This gear turns a drone's camera head from level to 90° down. It slides on the head's 4 mm journal, whose two flats are 3 mm apart and lie level when the camera does, and meshes with a nylon idler of 15 teeth, module 0.4, centred 8 mm behind on the same level. Along the axis, measured from the head's middle, it has from 12.5 to 16.9 mm, between the journal's shoulder and the cheek's outer wall, with the idler's teeth at 12.6 to 15.4. The drive peaks at 40 mN m here, runs dry or lightly greased, and the yearly need is 60,000.

A centre distance of 8 mm at module 0.4 leaves 25 teeth on the full circle, a pitch diameter of 10 mm. The head turns only a quarter, so I keep ten teeth: enough for 90° with one to spare at the level end and almost two at the other. The rest shrinks to a plain hub of 3.1 mm radius.

Peak torque puts 0.040 / 0.005 = 8 N on a tooth. Over a 2.8 mm face that is roughly 21 MPa at the root, which acetal carries, and acetal runs well against the nylon idler.

The bore copies the journal's flats with almost no play, so the gear cannot be fitted a tooth out, only half a turn wrong or back to front, and both are plain to see. A hub 1.2 mm long stops 0.3 mm short of the outer wall; that wall keeps the gear on without a clip. Moulding makes teeth and keyed bore together.

CAD program (build123d, mm):

```python
"""Tilt sector. Keyed on the flats of the head's trunnion

Its origin lies on the axis at the teeth's inner face, 12.6 mm from the head's middle. z runs outward; with the camera level, x points back to the idler and y up.
"""

import math
from build123d import *

DRAFT = 1.0
TRUNNION_D = 4
TRUNNION_FLAT = 1.5
MODULE = 0.4
SECTOR_TEETH = 25
GEAR_FROM = 12.6
GEAR_TO = 15.4
GEAR_HUB = 1.2


def tan(degrees):
    return math.tan(math.radians(degrees))


def post(x, y, root, tip, d, draft=DRAFT, mode=Mode.ADD, on=Plane.XY):
    """A round boss or cored hole, d across at its tip."""
    h, axis = abs(tip - root), Plane(on.from_local_coords((x, y, root)), z_dir=on.z_dir * math.copysign(1, tip - root))
    add(Solid.make_cone(d / 2 + h * tan(draft), d / 2, h, axis) if draft else Solid.make_cylinder(d / 2, h, axis), mode=mode)


def gear_plan(teeth, phase, kept=None):
    """Involute teeth, 20 degrees, with backlash; a tooth's middle lies at phase. kept: the teeth of a sector."""
    pitch = MODULE * teeth / 2
    base, tip, root = pitch * math.cos(math.radians(20)), pitch + MODULE, pitch - 1.25 * MODULE
    involute = lambda r: math.tan(math.acos(min(base / r, 1))) - math.acos(min(base / r, 1))
    half = lambda r: (math.pi * MODULE / 2 - 0.025) / (2 * pitch) + involute(pitch) - involute(r)
    at = lambda r, a: Vector(r * math.cos(a), r * math.sin(a))
    edges, angles = [], [math.radians(phase) + 2 * math.pi * k / teeth for k in kept or range(teeth)]
    for a in angles:
        rise, fall = ([at(r, a + side * half(r)) for r in (root, base, (base + tip) / 2, tip)] for side in (-1, 1))
        edges += [Edge.make_line(*rise[:2]), Edge.make_three_point_arc(*rise[1:]), Edge.make_line(rise[3], fall[3]), Edge.make_three_point_arc(*fall[:0:-1]), Edge.make_line(fall[1], fall[0]),
                  Edge.make_line(fall[0], at(root, a + 2 * math.pi / teeth - half(root)))]
    if kept:
        first, last = angles[0] - half(root), angles[-1] + 2 * math.pi / teeth - half(root)
        edges += [Edge.make_line(at(root, last), at(3.1, last)), Edge.make_three_point_arc(at(3.1, last), at(3.1, (first + last) / 2 + math.pi), at(3.1, first)), Edge.make_line(at(3.1, first), at(root, first))]
    return Face(Wire(edges))


GEAR_WIDTH = GEAR_TO - GEAR_FROM


def keyed_hub(outside, shaft, flat):
    """A hub that fits a shaft's two flats without play; the cheek's wall keeps it there. The flats lie level when the camera does; the gears are in time when those of the servo's pinion then lie level too."""
    post(0, 0, GEAR_WIDTH, GEAR_WIDTH + GEAR_HUB, outside)
    with BuildSketch() as plan:
        Circle(shaft / 2 + 0.03)
        Rectangle(2 * shaft, 2 * flat, mode=Mode.INTERSECT)
    extrude(plan.sketch, GEAR_WIDTH + GEAR_HUB, mode=Mode.SUBTRACT)


with BuildPart() as gear:
    extrude(gear_plan(SECTOR_TEETH, 0, range(-8, 2)), GEAR_WIDTH, dir=(0, 0, 1))
    keyed_hub(6, TRUNNION_D, TRUNNION_FLAT)

result = gear.part
```
